A pump's ball bearing gets its oil from a cone on the end of the shaft. The cone widens upward, so spinning drives oil up it into the bearing. Your part brings the oil from the store to the cone.

The store is two felt rings, each 34 mm outside, 16 mm inside and 5 mm thick, soaked in vacuum oil. They lie in a cup of 34.5 mm bore, with 11 mm from the cup's floor to the ceiling above. Your part goes between them and must draw from both.

Between 5 and 6 mm above the floor, the cone is 6.5 to 6.7 mm across. Its foot, from 1.3 to 4.3 mm above the floor, is a hexagon 5 mm across flats, by which this conical nut is screwed on; the cone starts above it with a step, at 6.4 mm across. It turns at 90,000 rpm, so contact has to be light but constant, for up to 15,000 hours. The cup is pushed up over the cone from below, and is changed on site. Surroundings: 0.1 mbar, warm. Quantity: 3,000 a year.

Felt carries oil by itself and is soft enough to rub on a cone whose surface passes at π x 6.6 mm x 1,500/s = 31 m/s. The wick is die-cut from 1 mm sheet, which fills the space left between the two store rings.

Its outer part is a ring of their size, 34 x 16 mm, so it touches felt over its whole area above and below and draws from both.

Two tabs point inward from opposite sides, so their pushes on the shaft balance. Their tips are 5.7 mm apart, and the cone presses each back by about 0.4 mm. That is meant to keep them in contact as the felt wears.

Each tab narrows from about 6.6 mm at the root to 3 mm at the tip. The wide root holds it level and feeds it, and the narrow tip keeps the rubbing area small. The tabs are free to bend as the cup is pushed up over the cone. The nut's outer hexagon would catch them, though: the step above it overlaps each by (6.4 - 5.7) / 2 = 0.35 mm. To slip past, a tab 5.15 mm long must bend down by √(5.15² - 4.8²) = 1.9 mm, and the cup has only 6 - 4.3 = 1.7 mm left to rise. The tips may then never reach the cone, and the bearing would run dry. So the nut's designer is asked for a 3 mm hexagon socket, 2 mm deep in the nut's end, in place of the outer hexagon, and for a cone that runs on down to 1.3 mm above the floor, where it is 6 mm across. That end overlaps each tab by only 0.15 mm: the tab slips past once it is bent down by √(5.15² - 5²) = 1.2 mm, and the cup has 6 - 1.3 = 4.7 mm left to rise. The tips come to rest bent down by up to 1.9 mm, still on the cone. This wick must not be fitted to a nut with the outer hexagon. Wear over 15,000 hours is to be tested.

CAD program (build123d, mm):

```python
"""Wick. Its underside is at z = 0, which is 5 mm above the cup's floor."""

from build123d import *

FELT_D = 34
FELT_BORE = 16
WICK_T = 1
WICK_GAP = 5.7
WICK_TIP = 3
WICK_ROOT = 8


def ring(d, bore, height, z=0, edge=0):
    with BuildPart() as part:
        with BuildSketch(Plane.XY.offset(z)):
            Circle(d / 2)
            Circle(bore / 2, mode=Mode.SUBTRACT)
        extrude(amount=height)
        if edge:
            chamfer(part.edges().filter_by(GeomType.CIRCLE), edge)
    return part.part


with BuildPart() as wick:
    add(ring(FELT_D, FELT_BORE, WICK_T))
    with BuildSketch(), PolarLocations(0, 2):  # the tabs press on the conical nut
        Polygon((WICK_GAP / 2, WICK_TIP / 2), (WICK_GAP / 2, -WICK_TIP / 2),
                (FELT_BORE / 2 + 1, -WICK_ROOT / 2), (FELT_BORE / 2 + 1, WICK_ROOT / 2), align=None)
    extrude(amount=WICK_T)

result = wick.part
```
